The open rear end of a connector box needs something for its removable panel to screw to.

All positions are from the box's centre, y across and z up.
- The box is a steel tube, 250 by 200 outside, wall 5, corner radius 10.
- The panel is 246 by 196 sheet, 3 mm thick, with 5.5 mm holes at y = ±110 and z = −80, 0 and 80. It is taken off for wiring.
- Connectors on the panel reach inwards through this part, within y = −80 to 90 and z = ±70.

Panel, connectors and plugs weigh about 3 kg, and people lean on the plugs when they latch them. The box hangs about 0.4 m above the floor, among dust and oil mist. Each robot has two such boxes, which makes 800 a year.

The tube's wall is only 5 mm, too thin to take threads in its end, so the panel needs a flange turned inwards. A flat ring welded to the tube's end gives one without bending.

I laser-cut it from 6 mm S235, the same weldable steel as the tube. Six millimetres hold over seven turns of an M5 thread, enough for a panel that comes off often.

The outside matches the tube at 250 by 200 with 10 mm corners. The opening is 200 by 150, which clears the connectors by 5 mm or more on every side and leaves a border 25 mm wide. The six threads at y = ±110 lie 10 mm from the opening's edge. Their holes keep 7.5 mm off the tube's inner wall, so the weld does not close them.

The ring is tumbled, and coated with its box after welding.

CAD program (FreeCAD, mm):

```python
"""Box frame."""

import FreeCAD as App
import Part
from FreeCAD import Vector


def grid(us, vs):
    return [(u, v) for u in us for v in vs]


BOX_W = 250
BOX_H = 200
BOX_R = 10
BOX_END_T = 6
PANEL_SCREWS = grid((-110, 110), (-80, 0, 80))


def prism(outline, start, end):
    """An outline extruded along X from start to end."""
    u0, u1, v0, v1, r = outline
    block = Part.makeBox(end - start, u1 - u0, v1 - v0, Vector(start, u0, v0))
    corners = [e for e in block.Edges if e.BoundBox.XLength > (end - start) / 2]
    return block.makeFillet(r, corners)


def holes(d, start, end, places):
    return [Part.makeCylinder(d / 2, end - start, Vector(start, y, z), Vector(1, 0, 0)) for y, z in places]


def box_outline(inset=0.0):
    return inset - BOX_W / 2, BOX_W / 2 - inset, inset - BOX_H / 2, BOX_H / 2 - inset, max(BOX_R - inset, 4)


frame = prism(box_outline(), -BOX_END_T, 0)
frame = frame.cut(prism(box_outline(25), -BOX_END_T, 0))
frame = frame.cut(holes(5, -BOX_END_T, 0, PANEL_SCREWS))

result = frame
Part.show(result)
```
